Twelve sliding vanes in a pump's rotor follow a cam ring and push the oil. Radii are from the shaft axis.

- Slot: 2.50 mm wide, from its root at radius 25.5 to the rotor's rim at 40. Play 0.02 to 0.04.
- Plates 45.00 apart on both sides; side play 0.04 to 0.06.
- Cam: radius 40.5 to 45, twice a turn, at up to 1,500 rpm.
- Under the vane's middle stands a steel block 9.97 wide and 2.47 thick, resting in the slot's root with its top at radius 32.5. The vane must enclose it at every position: oil at 172 bar between them pushes the vane out.
- That oil comes through a passage in the slot, at radius 31.5 to 35.5, which the vane's foot must not uncover.
- The rest of the foot has the pressure of the pocket behind the vane.
- Up to 172 bar acts across the vane. 24,000 a year.

A thin plate that slides on a cam needs hardness and strength. High-speed steel M2 is blanked from strip, hardened and ground all over to 44.95 x 2.47 mm.

The height of 14.5 mm puts the foot at radius 26 to 30.5: clear of the slot's root when in, and 1 mm short of the passage when out. The vane then stands 5 mm out of the rotor. 172 bar on that length bends it to about 210 MPa at the rim.

A notch 10 wide and 7 deep takes the block. Its roof stays 0.5 mm above the block when the vane is in, and 2 mm of block remains in the notch when it is out. Its corners are drilled 1.5 mm across, so that its sides can be ground right up to the roof.

The tip has a radius of 1 mm and a 30° bevel. Its crest lies 0.3 mm behind the leading face, so nearly the whole tip sees the same pocket as the foot, and the two pressures balance.

CAD program (CadQuery, mm):

```python
"""Front vane."""

from math import cos, radians, sin, sqrt, tan
import cadquery as cq

width = 45  # cam ring
slot, side_play = 2.5, 0.05  # rotor
vane_h, notch_w, notch_h, slot_play = 14.5, 10, 7, 0.03  # vanes
TIP_R, TIP_CREST, TIP_BEVEL = 1, 0.3, 30  # the crest lies close behind the vane's leading face
RELIEF_D, RELIEF_IN = 1.5, 0.2  # drilled corners of the vane's notch

side = (width - side_play) / 2
t = slot - slot_play
bevel = radians(TIP_BEVEL)
tip_y = vane_h - TIP_R  # centre of the tip's rounding
crest, apex = t - TIP_CREST, tip_y + TIP_R / cos(bevel)

# Foot on y = 0, tip upward.
blade = (
    cq.Workplane("YZ")
    .moveTo(0, 0)
    .lineTo(apex - crest * tan(bevel), 0)
    .lineTo(tip_y + TIP_R * cos(bevel), crest - TIP_R * sin(bevel))
    .threePointArc((vane_h, crest), (tip_y + sqrt(TIP_R**2 - TIP_CREST**2), t))
    .lineTo(0, t)
    .close()
    .extrude(side, both=True)
)

notch = cq.Workplane("XY").rect(notch_w, 2 * notch_h).extrude(t)
reliefs = (
    cq.Workplane("XY")
    .pushPoints([(s * (notch_w / 2 - RELIEF_IN), notch_h - RELIEF_IN) for s in (1, -1)])
    .circle(RELIEF_D / 2)
    .extrude(t)
)

result = blade.cut(notch).cut(reliefs)
```
